A trip latch in a fused switch cubicle may turn only 10 degrees, and something fixed must end its travel both ways. The latch is an 8 mm plate that turns on a shaft through the cubicle's 8 mm steel front; it lies 33 to 41 mm outside the front's outer face and can be cut to suit the stop, 80 mm above the shaft's axis. Design for a fuse striker's 80 N acting 193 mm from that axis. The place is dry and indoors; 40 a year are required.

The striker's moment is 80 x 193 = 15.4 Nm, which at 80 mm from the axis puts 193 N on the stop.

One round pin in a slot can stop both directions, so no second stop is needed. I take 10 mm bright bar in S235, sawn to length, deburred and painted. The latch pushes 37 mm out from the front's face, which is 45 mm from the weld on the inside, so bending there is 193 x 45 / 98 = 89 MPa, well below the 235 MPa yield.

The pin is 51 mm long: 8 mm fills the front plate, so it can be welded from inside, and 43 mm stands out, 2 mm past the latch. It has no head, shoulder or thread, because the latch is held on its own shaft.

The part in FreeCAD (millimetres):

```python
"""Stop pin. z = 0 is the outer face of the cubicle's front, and z points outward."""

import FreeCAD as App
import Part
from FreeCAD import Vector

MV_D = 800
FRONT_T = 8
FACE_Y = -MV_D - FRONT_T
ARM_Y = FACE_Y - 43  # the pin's outer end, 2 past the latch
PIN_D = 10

result = Part.makeCylinder(PIN_D / 2, FACE_Y - ARM_Y + FRONT_T, Vector(0, 0, -FRONT_T))
Part.show(result)
```
